We need the lower of two sprung arms for wafer tweezers. Measure from the heel's end, on the flat face where the arms are permanently joined; they touch over the first 17 mm, up to 10 mm wide.

The arm supports the back of a 76.2 mm wafer, 0.38 mm thick with a rounded rim, and stops that rim. The stop's lower corner is 117 mm out. It sits 7.1 mm below the joint face at rest and 3.6 mm below when closed, where the wafer rises forward at 15°. A finger 57 mm out closes it with at most 4 N. The upper jaw then bears on the wafer from 119.3 to 121.7 mm out, with up to 10 N.

Pinches reach 60 N, shared once the arms meet. It must slide under wafers lying on a 350 °C plate, resist isopropanol and acetone, and be non-magnetic. Make 6,000 a year.

One piece has to be spring, handle and wafer support. I use 316L strip, cold rolled to at least 550 MPa proof stress, because it resists the solvents and isn't magnetic. It is blanked from 1.6 mm, ground thin where it must flex, then bent and coined cold to keep the temper.

The leaf grows from 0.6 mm thick at 19 mm to 1.6 mm at 37 mm, so it bends there and the grip stays stiff. Even 4 N at the finger gives 4 × 38 / 0.486 = 313 MPa at the root.

The jaw steps down 2.5 mm, well above the wafer's thickness, with a 0.4 mm foot radius so that the rim can't climb. The paddle is 12 mm wide and 8 mm long, which carries it past the upper jaw's contact to support the overhang. It thins to 0.08 mm at a crowned front edge, below the rim's mid-height of 0.19 mm. Cross grooves give the finger its hold.

CAD program (build123d, mm):

```python
"""Lower arm, running from the heel's end toward -x.

The inner face of its grip lies on z = 0. The joint face starts 0.12 mm above that at the heel's end
and rises at 2.2 degrees toward the jaw.
"""

from math import radians, sin, tan
from build123d import *

UPPER, LOWER = 1, -1  # the way that an arm's outer face looks
HEEL_AT, HEEL_W, HEEL_R = 4, 10.2, 4
WAIST_AT, WAIST_W, WAIST_R = 24, 7.2, 200
BELLY_AT, BELLY_W, BELLY_R = 60, 9.5, 250
NECK_AT, NECK_W, NECK_R = 107.5, 2, 11
HEAD_AT, JAW_W = 112, 12
JAW_FROM = 115  # behind this, both arms are alike
GRIP_T = 1.6  # over the coined teeth
HEEL_T = 0.6
ROOT_AT = 19  # the leaves part
LEAF_AT, LEAF_T, LEAF_R = 27, 0.8, 100  # from here the leaf thickens faster
GRIP_FROM, GRIP_TO = 37, 90  # full thickness; ahead of it one ground taper runs out through head and jaw
SPLAY, SPREAD = 4.9, 2.2  # set of leaf and grip against the welded face, which holds the jaws open
SET_R = 40  # both bends of the set, tight enough to take the strip well past its yield
BLEND_R = 20
EDGE_W, EDGE_H = 0.9, 0.5  # facets along the outer edges of grip and shank
GROOVES, GROOVE_FROM, GROOVE_PITCH = 39, 38, 1
GROOVE_W, GROOVE_DEPTH = 0.6, 0.3
STEP_AT = {UPPER: 117.8, LOWER: 116.8}  # on the inner faces
STEP_H = {UPPER: 4, LOWER: 2.5}
JAW_L = {UPPER: 3, LOWER: 8}  # lip and paddle, from the front of their steps
STEP_T = {UPPER: 0.3, LOWER: 0}  # the lip's inner face runs on under its step
STEP_ANGLE, PADDLE_UP = 80, 15
TOE_IN = 1.2  # the lip lands toe first, and lies flat on the wafer in a pinch of 5 N
TIP_UP = {UPPER: PADDLE_UP - TOE_IN, LOWER: PADDLE_UP}
BROW_R, FOOT_R = 0.5, 0.4  # inside the two bends of a step
PADDLE_CROWN = 1
CORNER_R = {UPPER: 0.3, LOWER: 0.5}
TIP_T = 0.08  # the paddle's edge passes under the middle of a wafer's rounded rim
FLANK = [(-HEEL_AT, HEEL_W / 2), (-WAIST_AT, WAIST_W / 2), (-BELLY_AT, BELLY_W / 2),
         (-NECK_AT, NECK_W / 2), (-HEAD_AT, JAW_W / 2)]
FLANK_R = [WAIST_R, BELLY_R, NECK_R]
TAPER = (GRIP_T - TIP_T) / (STEP_AT[LOWER] + STEP_H[LOWER] + JAW_L[LOWER] - GRIP_TO)


def inner_z(at, splay=SPLAY, spread=SPREAD):
    """The height of the upper arm's inner face at a place on heel or leaf."""
    return max(ROOT_AT - at, 0) * tan(radians(spread)) - (GRIP_FROM - max(at, ROOT_AT)) * tan(radians(splay - spread))


def outline(length):
    """An arm seen from above, from the round heel to a square cut across the head."""
    with BuildSketch() as plan:
        with BuildLine():
            FilletPolyline(*FLANK, radius=FLANK_R)
            Polyline(FLANK[-1], (-length, JAW_W / 2), (-length, 0))
            mirror(about=Plane.XZ)
            ThreePointArc(FLANK[0], (0, 0), (-HEEL_AT, -HEEL_W / 2))
        make_face()
        fillet(plan.vertices().group_by(Axis.X)[-1], HEEL_R)
    return plan.sketch


def jaw_line(side, bend=1):
    """Corners of the inner face along the taper: shank, brow and foot of the step, tip; bend scales the angles."""
    shank, brow = Vector(-GRIP_TO, 0), Vector(-STEP_AT[side], 0)
    foot = brow - Vector(STEP_H[side] / sin(radians(STEP_ANGLE)), 0).rotate(Axis.Z, bend * STEP_ANGLE)
    return [shank, brow, foot, foot - Vector(JAW_L[side] + STEP_T[side], 0).rotate(Axis.Z, -bend * TIP_UP[side])]


def profile(side, splay=SPLAY, spread=SPREAD, root_r=SET_R, knee_r=SET_R, bend=1):
    """An arm seen from the side: bent outward at the root, back at the knee behind the grip, and stepped at the jaw."""
    def back(at, thickness=0):
        return Vector(-at, side * (inner_z(at, splay, spread) + thickness))

    jaw = jaw_line(side, bend)
    legs = [b - a for a, b in zip(jaw, jaw[1:])]
    outward = [leg.normalized().rotate(Axis.Z, -90 * side) for leg in (legs[0], *legs, legs[-1])]
    thick = [GRIP_T - TAPER * sum(leg.length for leg in legs[:i]) for i in range(len(jaw))]
    inner = [back(0), back(ROOT_AT), back(GRIP_FROM), *jaw[1:]]
    outer = [back(0, HEEL_T), back(ROOT_AT, HEEL_T), back(LEAF_AT, LEAF_T), back(GRIP_FROM, GRIP_T),
             *(p + (m + n) * t / (1 + m.dot(n)) for p, t, m, n in zip(jaw, thick, outward, outward[1:]))]
    inner_r, outer_r = [(BROW_R, FOOT_R + thick[2]), (BROW_R + thick[1], FOOT_R)][::side]
    with BuildSketch() as side_view:
        with BuildLine():
            FilletPolyline(*inner, radius=[root_r, knee_r, *inner_r])
            FilletPolyline(*outer, radius=[root_r, LEAF_R, BLEND_R, BLEND_R, *outer_r])
            Line(inner[0], outer[0])
            Line(inner[-1], outer[-1])
        make_face()
    return side_view.sketch


def handle(side, plan):
    """What both arms share: heel, leaf spring, serrated grip, tapered shank and flared head."""
    with BuildPart() as part:
        extrude(plan, GRIP_T, both=True)
        outside = part.faces().sort_by(Axis.Z)[::side][-1]
        chamfer(outside.edges(), EDGE_W, EDGE_H, reference=outside)
        extrude(Plane.XZ * profile(side), JAW_W, both=True, mode=Mode.INTERSECT)
        with BuildSketch(Plane.XZ):
            with Locations([(-GROOVE_FROM - i * GROOVE_PITCH, side * GRIP_T) for i in range(GROOVES)]):
                Polygon((0, -GROOVE_DEPTH), (GROOVE_W / 2, 0), (0, GROOVE_DEPTH), (-GROOVE_W / 2, 0), align=None)
        extrude(amount=JAW_W, both=True, mode=Mode.SUBTRACT)
    return part.part


def tip_place(side):
    """The front edge of lip or paddle, on the face that meets the wafer."""
    tip = jaw_line(side)[-1]
    return Pos(tip.X, 0, tip.Y) * Rot(Y=TIP_UP[side])


def jaw_plan(side):
    """Lip or paddle seen from above, from its front edge back: the lip is straight, the paddle crowned."""
    crown = PADDLE_CROWN if side == LOWER else 0
    with BuildSketch() as plan:
        with BuildLine():
            back = Polyline((crown, JAW_W / 2), (JAW_L[side], JAW_W / 2), (JAW_L[side], -JAW_W / 2), (crown, -JAW_W / 2))
            if crown:
                ThreePointArc(back @ 1, (0, 0), back @ 0)
            else:
                Line(back @ 1, back @ 0)
        make_face()
        fillet(plan.vertices().group_by(Axis.X)[0], CORNER_R[side])
    return plan.sketch


side = LOWER

front = jaw_plan(side)
with BuildPart() as part:
    extrude(Plane.XZ * profile(side), JAW_W / 2, both=True)
    split(bisect_by=Plane.YZ.offset(-JAW_FROM), keep=Keep.BOTTOM)
    with BuildSketch(tip_place(side)):
        Rectangle(JAW_L[side], 2 * JAW_W)
        add(front, mode=Mode.SUBTRACT)
    extrude(amount=HEEL_T, both=True, mode=Mode.SUBTRACT)
    add(handle(side, outline(JAW_FROM)))

result = part.part
```
